Between the flexible cup of a joint's gear and the joint's output hub lies this plate, which passes on the torque and clamps the output bearing. The arm has seven joints, so 42 a year.

From the cup's boss, 52 mm across, the hub's end and the bearing's inner ring (70 mm bore) both lie 5 mm ahead. Until the screws are tight, the ring stands 0.04 mm proud of the hub's end; they squeeze it against the hub's shoulder. A 25.96 mm shaft nose centres all three pieces. Eight M8 screws on a 40 mm circle pull up to 32 kN each and at least 20 kN. Two 5 × 16 mm pins on a 44 mm circle, at 22.5° and 202.5° from a screw, must be held here and stand equally proud on both sides. A fixed 80 mm bore surrounds the plate.

Working torque and tilting reach 484 N m; an emergency stop brings 686 N m. The joint works down to −20 °C.

At 20 kN a screw, friction holds 8 × 20 × 0.15 × 20 mm = 480 N m, about the working peak. In a stop the pins must take the other 206 N m, roughly 4.7 kN each. I therefore choose tempered 42CrMo4, which keeps its press fit under such knocks, and turn it from bar.

The pin holes are 4.99 mm, so the pins are pressed in and stay put while the joint is stacked. The screw holes have 8.5 mm, because the 26 mm bore on the shaft's nose does the centring.

Outside, the plate measures 78 mm. That covers 4 mm of the bearing ring and leaves 1 mm to the fixed bore. It is 5 mm thick, with a back that tapers to 3.5 mm at the rim. The ring pushes the rim away from the hub, so the plate bends from the edge of the cup's boss, 11 mm inside the middle of the ring's contact, where it has 5 mm. Tilting by 686 N m brings 160 N/mm × 37 / 26 × 11 mm × 6 / 5² = 601 MPa there, and squeezing the ring by 0.04 mm roughly 1.5 × 206 000 × 5 × 0.04 / 11² = 511 MPa. Tilting by the working 484 N m would bring 424 MPa, less than the squeeze, so the ring stays on its shoulder and the plate feels little more. A stop brings more than the squeeze: the ring lifts by about 0.04 × (601 / 511 − 1) = 0.007 mm, and the plate bears the full 601 MPa. The 650 MPa at which tempered bar this thick yields are too little for that. The rough-turned disc must therefore be hardened and tempered to a yield of at least 900 MPa before it is finished.

CAD program (OpenSCAD, mm):

```openscad
// Clamp plate. z is the joint's axis: the cup's boss ends at z = 80, and the hub begins at z = 85.

$fn = 96;

eps = 0.01;

GRIP = 0.005;                     // on the radius of a bearing seat or a dowel's press fit
LEAD = 0.5;                       // lead-in chamfer
CLEAR_8 = 8.5;                    // clearance holes
ROLLER_Z = [85, 98];
SEAL_R = [39, 45];
CUP_BOSS_Z = [73, 80];
CUP_BORE_R = 13;
CUP_SCREW_R = 20;
CUP_PIN_D = 5;
CUP_PIN_R = 22;
CUP_PIN_AT = 22.5;
RIM_CHAMFER = 0.3;

module circle_of(r, count, start = 0) {
    for (k = [0 : count - 1])
        rotate([0, 0, start + k * 360 / count])
            translate([r, 0, 0])
                children();
}

module hole(d) {
    translate([0, 0, CUP_BOSS_Z[1] - eps])
        cylinder(d = d, h = ROLLER_Z[0] - CUP_BOSS_Z[1] + 2 * eps);
}

module clamp_plate() {
    rotate_extrude($fn = 192)
        polygon([
            [CUP_BORE_R + LEAD, CUP_BOSS_Z[1]],
            [30, CUP_BOSS_Z[1]],
            [SEAL_R[0], CUP_BOSS_Z[1] + 1.5],
            [SEAL_R[0], ROLLER_Z[0] - RIM_CHAMFER],
            [SEAL_R[0] - RIM_CHAMFER, ROLLER_Z[0]],
            [CUP_BORE_R + LEAD, ROLLER_Z[0]],
            [CUP_BORE_R, ROLLER_Z[0] - LEAD],
            [CUP_BORE_R, CUP_BOSS_Z[1] + LEAD]
        ]);
}

difference() {
    clamp_plate();
    circle_of(CUP_SCREW_R, 8) hole(CLEAR_8);
    circle_of(CUP_PIN_R, 2, CUP_PIN_AT) hole(CUP_PIN_D - 2 * GRIP);
}
```
